- Rear layer of a white wardrobe door, 364 × 1,845 mm finished. Three per wardrobe, 3,000 a year; doors hang on either hand.
- Datum: finished hinged edge (x) and mid-height (y).
- A 6 mm frame is glued on the front. Its 3 × 10 mm locating pins stand 2.5 mm into the frame, at x 40 and 324, y ±600, and at x 112 and 252, y ±886.5.
- Film, 0.5 mm with its glue, covers the face and edges; the back stays in view.
- Four hinge cups, 35 mm across and 11.5 mm deep, enter from behind at x 21.5, y ±272 and ±816. Each has two 3.5 mm screws at x 27.5, 24 mm above and below.
- An M4 knob screw passes through at x 324, y 0.
- One door carries a 33 N mirror.
- The router takes 1,250 mm at most; jig drills leave pointed holes.

At this height the part can't go on the router, so it has to be finished with a saw and a drilling jig. It is a plain MDF rectangle, 363 × 1,844 mm, which leaves 0.5 mm all round for the film. The back comes faced in white.

The thickness follows from the hinges. At 12 mm, the 35 mm seats can be drilled right through, where a drill's point does no harm. The glued frame becomes their floor, with 0.5 mm to spare under an 11.5 mm cup. Only 3.5 mm of board remains between seat and edge, so the drill must be sharp and the edge supported.

The cup screws get 2.5 mm pilots and the knob a 5 mm hole, all through. The frame pins sit 7.5 mm deep in 2.95 mm holes, tight enough to stay put while the frame goes on.

The knob's hole is at mid-height, and every other hole has a partner at the same distance above or below it, so turning the slab end for end changes its hand.

The part in OpenSCAD (millimetres):

```openscad
// Door slab. Back face on z = 0, the door's hinged edge on x = 0. Turned end for end it serves the other hand.

$fn = 96;

BOARD = 16;
DOOR_W = 364;
SYSTEM = 32;
PILOT_D = 2.5;
DOOR_H = 1845;
SLAB_T = 12;
FILM = 0.5;
CORE_W = DOOR_W - 2 * FILM;
CORE_H = DOOR_H - 2 * FILM;
STILE_W = 79;
RAIL_W = 71;
FRAME_PIN_D = 3;  // locating pins
FRAME_PIN_L = 10;
FRAME_PIN_IN = 2.5;  // length in the frame
FRAME_PIN_GRIP = 0.05;  // tight in the slab
STILE_PIN_PITCH = 1200;
RAIL_PIN_PITCH = 140;
KNOB_X = DOOR_W - FILM - STILE_W / 2;
KNOB_HOLE = 5;
HINGES = 4;
HINGE_PITCH = 17 * SYSTEM;
CUP_D = 35;
CUP_AT = 5.5;  // from a line BOARD in from the hinged edge
CUP_SCREW_AT = 11.5;  // from the same line
CUP_SCREW_PITCH = 48;  // along the hinged edge
BOTH = [-1, 1];
HINGE_YS = [for (k = [0 : HINGES - 1]) (k - (HINGES - 1) / 2) * HINGE_PITCH];
CUP_SCREW_SPOTS = [for (y = HINGE_YS, s = BOTH) [BOARD + CUP_SCREW_AT, y + s * CUP_SCREW_PITCH / 2]];
STILE_PINS = [for (x = [FILM + STILE_W / 2, KNOB_X], s = BOTH) [x, s * STILE_PIN_PITCH / 2]];
RAIL_PINS = [for (t = BOTH, s = BOTH) [DOOR_W / 2 + s * RAIL_PIN_PITCH / 2, t * (CORE_H - RAIL_W) / 2]];
FRAME_PINS = concat(STILE_PINS, RAIL_PINS);
eps = 0.01;

// Drilled from the front face; right through unless a depth is given.
module hole(at, d, depth = SLAB_T + eps) {
    translate([at[0], at[1], SLAB_T - depth])
        cylinder(d = d, h = depth + eps);
}

module slab() {
    difference() {
        translate([FILM, -CORE_H / 2, 0])
            cube([CORE_W, CORE_H, SLAB_T]);

        // seats for 35 mm hinge cups; the stile is their floor
        for (y = HINGE_YS)
            hole([BOARD + CUP_AT, y], CUP_D);

        for (p = CUP_SCREW_SPOTS)
            hole(p, PILOT_D);

        for (p = FRAME_PINS)
            hole(p, FRAME_PIN_D - FRAME_PIN_GRIP, FRAME_PIN_L - FRAME_PIN_IN);

        hole([KNOB_X, 0], KNOB_HOLE);
    }
}

slab();
```
